The contact bumper at each end of a patrol robot slides on two straight guides under the body, in spray and dirt; 240 of the sliding members are needed a year. Each runs in an acetal block with a 14 mm bore, 60 mm long, whose front face is 88 mm behind the member's front end at rest. A coil spring of 18.4 mm inside diameter surrounds it between bumper joint and block. It must stop firmly after 50 mm of travel. A rubber joint with an M6 stud 12 mm long screws into the front, and a stop disc is held to the rear by an M6 screw, flush with the block's rear face. Allow a sideways knock of 150 N at the front end.

Wet sliding in plastic asks for a smooth surface that does not rust, so I turn the rod from 304 and leave it uncoated. The sliding part is 13.85 mm, which leaves 0.15 mm in the bore. The knock bends it at the block's face: 150 N x 88 mm = 13 N m, or about 51 MPa.

The length is 88 + 60 = 148 mm. The first 38 mm are 17 mm thick. This collar meets the block after 50 mm, so the end stop costs no extra piece, and it centres the spring with 0.7 mm a side. Both ends are tapped M6, 14 mm deep, which takes the whole 12 mm stud. The rod is slender for its length, so the tailstock supports it while it is turned.

CAD program (CadQuery, mm):

```python
"""Bumper rod."""

import cadquery as cq

BUMPER_Y = 620
BUMPER_T = 44
BUMPER_TRAVEL = 50
CARRIER_T = 6
ROD_D = 14
ROD_COLLAR_D = 17
ROD_THREAD = 14
BUFFER_H = 15
GUIDE_FRONT_Y = -467
GUIDE_L = 60
LEAD_IN = 0.5
PITCH = {3: 0.5, 4: 0.7, 5: 0.8, 6: 1, 8: 1.25, 12: 1.75}


def tap_blind(body, face, d, depth):
    """A thread of that depth, with the tap drill three pitches deeper."""
    return body.faces(face).workplane(origin=(0, 0, 0)).cboreHole(d - PITCH[d], d, depth, depth + 3 * PITCH[d])


CARRIER_Y = BUMPER_Y - BUMPER_T  # the carrier's front
ROD_Y = CARRIER_Y - CARRIER_T - BUFFER_H
SPRING_FITTED = ROD_Y + GUIDE_FRONT_Y
ROD_L = SPRING_FITTED + GUIDE_L
COLLAR_L = SPRING_FITTED - BUMPER_TRAVEL

rod = (
    cq.Workplane("XY")
    .circle(ROD_COLLAR_D / 2)
    .extrude(COLLAR_L)
    .edges("%CIRCLE")
    .chamfer(LEAD_IN)
    .faces(">Z")
    .workplane(origin=(0, 0, 0))
    .circle((ROD_D - 0.15) / 2)
    .extrude(ROD_L - COLLAR_L)
    .faces(">Z")
    .edges()
    .chamfer(LEAD_IN)
)
rod = tap_blind(rod, "<Z", 6, ROD_THREAD)
rod = tap_blind(rod, ">Z", 6, ROD_THREAD)

result = rod
```
